The thumb of an artificial hand is turned by hand between two positions on this part. Origin on its axis at the upper bush's thrust face; z up, angles from the thumb's direction (mm).

- Bushes, 8 mm bore: z 0 to -5.5, its mouth rounded 0.9, and -7.8 to -13.8. A 0.5 washer lies under the lower one; the shaft must not lift out.
- Thumb arm: flat foot 12 wide, underside at z 3.6, two M3 screws at ±6 along 0°.
- Surrounding cover: inside radius 13.2, M2 screws at x 2.5, y ±8.4, through ears with their underside at z 5.1.
- A 5 mm ball at radius 10.5, pressed up with 45 to 54 N, must hold the thumb with the ball at 108° and at 176°.
- Stop pin: 3 mm, radius 10.5, 3.4 high; travel ends with it at -32° and 36°.
- Magnet: 2 × 3, facing outward at 221°, z 2.1, its pole clear of any steel.
- Tilting load: 4.9 N m.
- 200 yearly.

The ball rolls over the same track every time the thumb is turned, so the surface must be hard. I turn the shaft and flange in one piece from 420 stainless, harden it to 50 HRC and grind the journal to 7.97 mm for the bushes. At the flange's root, 4.9 N m on a 3 mm bored journal gives about 100 MPa.

The flange is 22.6 mm across, which reaches 0.8 mm past the ball's centre. Two 90° grooves, 1.9 mm deep and 68° apart, hold the thumb and leave 1.7 mm of steel above the one at 176°, under the channel for the arm's foot, and 3.2 mm above the other. A notch in the rim meets the stop pin at both ends of travel.

On top, two cheeks 1.5 mm high key the arm's foot, so turning loads do not fall on the M3 screws alone. The M2 threads go into the cheeks. The magnet's hole is 1.7 mm deep, so 1.3 mm of it stands out of the steel. A clip groove under the lower washer keeps the shaft in.

CAD program (CadQuery, mm):

```python
"""Swivel shaft. A hardened hollow shaft under a flange with a channel for the thumb arm, and two grooves for the detent's ball.

Here z = 0 lies 4.5 mm above the upper bush's thrust face."""

import math
import cadquery as cq

RUN = 0.03
PITCH = {2: 0.4}
THUMB_HEADING = 10
SWIVEL_TRAVEL = 68
TANG_HALF = 6
TANG_Z = (-0.9, 6)
CHEEK_HIGH = 1.5
CHEEK_TOP = TANG_Z[0] + CHEEK_HIGH
SWIVEL_SHAFT, SHAFT_FILLET, SWIVEL_BUSH, SWIVEL_FLANGE, FLANGE_THICK = 8, 0.5, (10, 5.5, 15, 1), 22.6, 3.6  # ISO 3547 bush: seat, length, flange, its thickness
SHAFT_BORE = 3
SHIM = (14, 0.5)
FLANGE_UNDER = TANG_Z[0] - FLANGE_THICK
BRACKET_Z = (-18.3, FLANGE_UNDER - SWIVEL_BUSH[3])
CLIP_GROOVE, SHAFT_END = (6, 0.75), -20.8
CLIP_Z = BRACKET_Z[0] - SHIM[1] - 0.1 - CLIP_GROOVE[1]
ARM_SCREWS = [(-6, 0), (6, 0)]
DRUM_SCREWS, DRUM_TAPPED = [(2.5, -8.4), (2.5, 8.4)], 3.6
DETENT_RADIUS = 10.5
DETENT_ANGLE = 118
DETENT_GROOVE = 1.9
DETENT_GROOVE_FROM = DETENT_RADIUS - 0.5
MAGNET, MAGNET_ANGLE, MAGNET_Z, MAGNET_PROUD = (2, 3), 221, -2.4, 1.3
STOP_PIN = (3, 10)
STOP_RADIUS = 10.5
STOP_ANGLE = -22


def polar(radius, angle):
    return radius * math.cos(math.radians(angle)), radius * math.sin(math.radians(angle))


DETENT_GROOVES = [DETENT_ANGLE - THUMB_HEADING + turn for turn in (0, SWIVEL_TRAVEL)]
STOP_ENDS = [STOP_ANGLE - THUMB_HEADING + turn for turn in (0, SWIVEL_TRAVEL)]


def stop_notch():
    """The notch in the flange's rim that the stop pin runs in."""
    r = STOP_PIN[0] / 2 + 0.05
    inner = STOP_RADIUS - r - 0.1
    first, last = STOP_ENDS
    middle = (first + last) / 2
    lean = math.degrees(math.acos((inner + r) / STOP_RADIUS))

    def beside(end, angle, radius=STOP_RADIUS):
        (x, y), (u, v) = polar(radius, end), polar(r, angle)
        return x + u, y + v

    return (
        cq.Workplane("XY", origin=(0, 0, FLANGE_UNDER))
        .moveTo(*polar(inner, first + lean))
        .lineTo(*beside(first, first + 180 + lean))
        .threePointArc(beside(first, first + 225 + lean / 2), beside(first, first + 270))
        .lineTo(*beside(first, first + 270, STOP_RADIUS + 5))
        .lineTo(*polar(STOP_RADIUS + 9, middle))
        .lineTo(*beside(last, last + 90, STOP_RADIUS + 5))
        .lineTo(*beside(last, last + 90))
        .threePointArc(beside(last, last + 135 - lean / 2), beside(last, last + 180 - lean))
        .lineTo(*polar(inner, last - lean))
        .threePointArc(polar(inner, middle), polar(inner, first + lean))
        .close()
        .extrude(CHEEK_TOP - FLANGE_UNDER)
    )


MAGNET_AT, MAGNET_WAY = (*polar(SWIVEL_FLANGE / 2, MAGNET_ANGLE), MAGNET_Z), (*polar(-1, MAGNET_ANGLE), 0)

r, rim, bore, groove, lip = (SWIVEL_SHAFT - RUN) / 2, SWIVEL_FLANGE / 2, SHAFT_BORE / 2, CLIP_GROOVE[0] / 2, CLIP_Z + CLIP_GROOVE[1]

detent = (
    cq.Workplane("YZ")
    .polyline([(-DETENT_GROOVE, 0), (DETENT_GROOVE, 0), (0, DETENT_GROOVE)])
    .close()
    .extrude(rim)
    .union(
        cq.Workplane("YZ")
        .polyline([(0, 0), (DETENT_GROOVE, 0), (0, DETENT_GROOVE)])
        .close()
        .revolve(180, (0, 0), (0, 1))
    )
    .translate((DETENT_GROOVE_FROM, 0, FLANGE_UNDER))
)

shaft = (
    cq.Workplane("XZ")
    .moveTo(bore, CHEEK_TOP)
    .lineTo(rim, CHEEK_TOP)
    .lineTo(rim, FLANGE_UNDER)
    .lineTo(r + SHAFT_FILLET, FLANGE_UNDER)
    .tangentArcPoint((-SHAFT_FILLET, -SHAFT_FILLET))
    .lineTo(r, lip)
    .lineTo(groove, lip)
    .lineTo(groove, CLIP_Z)
    .lineTo(r, CLIP_Z)
    .lineTo(r, SHAFT_END + 0.4)
    .lineTo(r - 0.4, SHAFT_END)
    .lineTo(bore, SHAFT_END)
    .close()
    .revolve(360, (0, 0), (0, 1))
)

channel = (
    cq.Workplane("XY", origin=(0, 0, TANG_Z[0]))
    .rect(SWIVEL_FLANGE + 2, 2 * TANG_HALF)
    .extrude(CHEEK_HIGH + 1)
)
shaft = shaft.cut(channel).cut(stop_notch())

for angle in DETENT_GROOVES:
    shaft = shaft.cut(detent.rotate((0, 0, 0), (0, 0, 1), angle))

shaft = (
    shaft
    .copyWorkplane(cq.Workplane("XY", origin=(0, 0, TANG_Z[0])))
    .pushPoints(ARM_SCREWS)
    .hole(3, FLANGE_THICK)
    .copyWorkplane(cq.Workplane("XY", origin=(0, 0, CHEEK_TOP)))
    .pushPoints(DRUM_SCREWS)
    .cboreHole(2 - PITCH[2], 2, DRUM_TAPPED, CHEEK_TOP - FLANGE_UNDER)
)

magnet_hole = (
    cq.Workplane(cq.Plane(origin=MAGNET_AT, xDir=(0, 0, 1), normal=MAGNET_WAY))
    .circle((MAGNET[0] + 0.05) / 2)
    .extrude(MAGNET[1] - MAGNET_PROUD)
)

result = shaft.cut(magnet_hole)
```
